The forearm of a palletizing robot has a hollow cast steel piece at each end and needs a middle, made as two halves that meet in the arm's vertical mid-plane. This part is the half on the near side; 200 a year are needed. The castings' faces are 1220 mm apart. Measured from the line through the arm's pins, the larger face reaches 193 mm up, 80 down and 85 sideways from the mid-plane, with upper edges rounded to 24 mm. The smaller one reaches 101 up, 85 down and 57 sideways, with its upper edges rounded to 24 mm too. Both castings have walls of 9 mm at the sides and 11 at the top, and their hollows' upper corners are rounded to 17.

Cables and an air hose run inside. The load is 2.55 kN across the arm at the wrist pin, 1400 mm from the larger face, and the arm should bend as little as possible.

The two halves form a tapered box, the stiffest shape for the room, and leave its inside free for cables. I cut the shell from 4 mm S235 and fold it three times: one square bend along the bottom and two of 45 degrees that make a bevel along the top. The bevel's two bends are parallel, but because the box tapers, the bottom one runs at an angle to them and is set separately on the brake. The inside radius is 5 mm.

The bevel is 20 mm at both ends, on both halves. At the small end 28 would be too much: in the middle of the bevel only 0.7 mm of the plate's 4 would rest on the small casting's rim, and the rest would hang over its hollow, where the weld can burn through. With 20 the plate's whole thickness lies on the rim, 2.3 mm clear of the hollow. The shell's edges butt against the castings and against the other half, all welded.

At the large end the bending moment is 2.55 kN x 1.4 m = 3.6 kN m. The closed box there has a section modulus of about 250,000 mm³, so the stress is near 14 MPa. Stiffness decides the section, not strength.

The part in CadQuery (millimetres):

```python
"""Forearm near shell."""

from math import sqrt
import cadquery as cq

GAIN = 6
FOREARM = 1600
TAIL = FOREARM / (GAIN - 1)
ELBOW_HALF = 85
TIP_HALF = 57
TAIL_ROWS = [(-TAIL, ELBOW_HALF, 80, -80, 14, 14), (-80, ELBOW_HALF, 196, -80, 14, 14), (200, ELBOW_HALF, 193, -80, 24, 10)]
TIP_ROWS = [(-180, TIP_HALF, 101, -85, 24, 10), (0, TIP_HALF, 80, -80, 12, 12)]
SHELL_PLATE, SHELL_BEND, SHELL_BEVEL = 4, 5, (20, 20)  # the bevel at the large and the small end, where 28 would hang over the casting's hollow
SHELL_LONG = FOREARM + TIP_ROWS[0][0] - TAIL_ROWS[-1][0]


def shell_block(inset):
    """The forearm's middle, from its seam to one side, less an inset."""
    ends = []
    for (_, half, top, bottom, *_), bevel in zip((TAIL_ROWS[-1], TIP_ROWS[0]), SHELL_BEVEL):
        half, top, bottom, bevel = half - inset, top - 1 - inset, bottom + 1 + inset, bevel - inset * (2 - sqrt(2))
        ends.append([(0, bottom), (0, top), (bevel - half, top), (-half, top - bevel), (-half, bottom)])
    return (
        cq.Workplane("YZ")
        .polyline(ends[0]).close()
        .workplane(offset=SHELL_LONG)
        .polyline(ends[1]).close()
        .loft(ruled=True)
        .edges()
        .filter(lambda e: e.Length() > SHELL_LONG - 1 and e.Center().y < -1)
        .fillet(SHELL_BEND + SHELL_PLATE - inset)
    )


def make_forearm_near_shell():
    return shell_block(0).cut(shell_block(SHELL_PLATE))


result = make_forearm_near_shell()
```
